Where a drone's landing strut meets its skid, two halves close around both carbon tubes. The datum is the crossing of the axes: the 10 mm skid runs through it, and the 16 mm strut stands square to it, ending 15 mm up. Both must be gripped, since neither tube has a hole here. The skid's axis is 10.5 mm above the ground, and a foam sleeve starts 21 mm along it on one side. Standing load is 14.7 N per strut, with landings several times harder. Service is by hand tools, and the joint must stay loose until the gear is aligned. Four joints per drone make 2,400 halves a year.

I make both halves the same piece, turned about the strut, so one mould covers 2,400 a year. It is glass-filled nylon, parted on the joint face. Both tube seats open onto that face, so the mould needs no slides.

The skid's barrel is 40 mm long and at most 15.4 mm across, which stays short of the sleeve and off the ground. The strut's is 20 mm across below its end bead and rises to 33 mm, gripping 18 mm of tube. A 0.4 mm gap between halves lets them clamp, and closes before the ears are overstrained.

Because the halves are twins, every fixing comes in pairs. One ear takes an M3 screw and the other has a nut trap 5.7 mm across flats. In the neck, one side has a clearance hole and the other a 2.4 mm pilot for a 2.9 mm tapping screw, close to the skid. A pocket cores out the neck.

The part in CadQuery (millimetres):

```python
"""Skid tee. One half of a tee; its twin is the same piece, turned about the strut."""

from math import cos, radians, sin, tan
import cadquery as cq

M3_CLEAR = 3.4
DRAFT = 1
CHEEK_EDGE = 0.5
TUBE_PLAY = 0.05
SKID_D = 10
STRUT_D = 16
CLAMP_D, CLAMP_SCREW_Y, CLAMP_SCREW_Z, CLAMP_EAR_R, CLAMP_EAR_X = 20, 12.5, 28, 4.7, 5.5
TEE_D, TEE_L, TEE_H, TEE_SEAT, TEE_BEAD, TEE_BEAD_L = 14, 40, 33, 15, 0.7, 3.5
TEE_GAP = 0.4               # between the halves; the ears meet before they are overstrained
TEE_SCREW_Y, TEE_SCREW_Z, TEE_SCREW_X = 5, 10, 3  # two screws in the neck clamp the skid, one from each side; x is the head's seat
TEE_PILOT, TEE_CLEAR, TEE_CBORE_D = 2.4, 3.2, 6
TEE_POCKET = (2, 6, 6.5)    # cores out the neck
NUT_TRAP, NUT_H = 5.7, 2.4  # across flats
TEE_FACE = cq.Plane.named("YZ", origin=(TEE_GAP / 2, 0, 0))  # the face that a half turns to its twin
CLAMP_SCREWS = [(side * CLAMP_SCREW_Y, CLAMP_SCREW_Z) for side in (1, -1)]  # in each pair: where a screw goes in, and where the twin's ends
TEE_SCREWS = [(side * TEE_SCREW_Y, TEE_SCREW_Z) for side in (-1, 1)]


def tee_bounds():
    """The drafted block that ends a half at its three mouths."""
    return (
        cq.Workplane(TEE_FACE)
        .center(0, (TEE_H - TEE_D) / 2)
        .rect(TEE_L, TEE_H + TEE_D)
        .extrude(CLAMP_D, taper=DRAFT)
    )


def tee_core():
    """The seats of strut and skid, the pocket in the neck, and the screw holes."""
    seat = cq.Plane(
        origin=(STRUT_D / 2, 0, TEE_SEAT),
        xDir=(cos(radians(DRAFT)), 0, sin(radians(DRAFT))),
        normal=(-sin(radians(DRAFT)), 0, cos(radians(DRAFT))),
    )
    strut = (
        cq.Workplane("XY")
        .circle((STRUT_D + TUBE_PLAY) / 2)
        .extrude(2 * TEE_H)
        .union(cq.Workplane(obj=cq.Solid.makeCone(
            STRUT_D / 2 - CHEEK_EDGE, STRUT_D / 2 + 3 * CHEEK_EDGE, 4 * CHEEK_EDGE,
            pnt=cq.Vector(0, 0, TEE_H - 2 * CHEEK_EDGE),
        )))
        .intersect(cq.Workplane(seat).rect(4 * STRUT_D, 4 * STRUT_D).extrude(2 * TEE_H))
    )
    skid = cq.Workplane("XZ").circle((SKID_D + TUBE_PLAY) / 2).extrude(TEE_L, both=True)
    pocket = (
        cq.Workplane(TEE_FACE)
        .center(0, TEE_SCREW_Z)
        .placeSketch(cq.Sketch().rect(*TEE_POCKET[:2]).vertices().fillet(0.8))
        .extrude(TEE_POCKET[2], taper=DRAFT)
    )
    clamp_holes = cq.Workplane("YZ").pushPoints(CLAMP_SCREWS).circle(M3_CLEAR / 2).extrude(CLAMP_EAR_X + 1)
    clear_hole = cq.Workplane("YZ").pushPoints(TEE_SCREWS[:1]).circle(TEE_CLEAR / 2).extrude(TEE_SCREW_X + 1)
    pilot_hole = (
        cq.Workplane("YZ")
        .pushPoints(TEE_SCREWS[1:])
        .circle(TEE_PILOT / 2)
        .extrude(TEE_D / 2)
        .union(cq.Workplane(obj=cq.Solid.makeCone(
            TEE_CLEAR / 2, TEE_PILOT / 2, TEE_GAP / 2 + 1,
            pnt=cq.Vector(0, *TEE_SCREWS[1]), dir=cq.Vector(1, 0, 0),
        )))
    )
    return strut.union(skid).union(pocket).union(clamp_holes).union(clear_hole).union(pilot_hole)


def beaded(r, end):
    return [(r, end - TEE_BEAD_L - TEE_BEAD), (r + TEE_BEAD, end - TEE_BEAD_L), (r + TEE_BEAD, end - TEE_BEAD), (r, end), (0, end)]


def nut_outline(x, flats):
    """A hexagon around the nut's screw, with a corner up."""
    y, z = CLAMP_SCREWS[1]
    r = flats / 2 / cos(radians(30))
    corners = [radians(a) for a in range(30, 390, 60)]
    return cq.Wire.makePolygon([cq.Vector(x, y + r * cos(a), z + r * sin(a)) for a in corners], close=True)


skid_end = beaded(TEE_D / 2, TEE_L / 2)
skid_sleeve = (
    cq.Workplane("XY")
    .polyline([(r, -y) for r, y in skid_end[::-1]] + skid_end)
    .close()
    .revolve(360, (0, 0, 0), (0, 1, 0))
)
strut_sleeve = (
    cq.Workplane("XZ")
    .polyline([(0, 0), (TEE_D / 2 - 1, 0), (CLAMP_D / 2, TEE_D / 2 + 0.5)] + beaded(CLAMP_D / 2, TEE_H))
    .close()
    .revolve(360, (0, 0, 0), (0, 1, 0))
)
ears = (
    cq.Workplane("YZ")
    .center(0, CLAMP_SCREW_Z)
    .slot2D(2 * CLAMP_SCREW_Y + 2 * CLAMP_EAR_R, 2 * CLAMP_EAR_R)
    .extrude(CLAMP_EAR_X, taper=DRAFT)
)
nut_trap = cq.Workplane(obj=cq.Solid.makeLoft(
    [
        nut_outline(CLAMP_EAR_X - NUT_H, NUT_TRAP),
        nut_outline(CLAMP_EAR_X - NUT_H + CLAMP_D / 2, NUT_TRAP + CLAMP_D * tan(radians(DRAFT))),
    ],
    True,
))
head_seat = (
    cq.Workplane("YZ", origin=(TEE_SCREW_X, *TEE_SCREWS[0]))
    .circle(TEE_CBORE_D / 2)
    .extrude(CLAMP_D / 2, taper=-DRAFT)
)

result = (
    skid_sleeve
    .union(strut_sleeve)
    .union(ears)
    .intersect(tee_bounds())
    .cut(tee_core())
    .cut(nut_trap)
    .cut(head_seat)
)
```
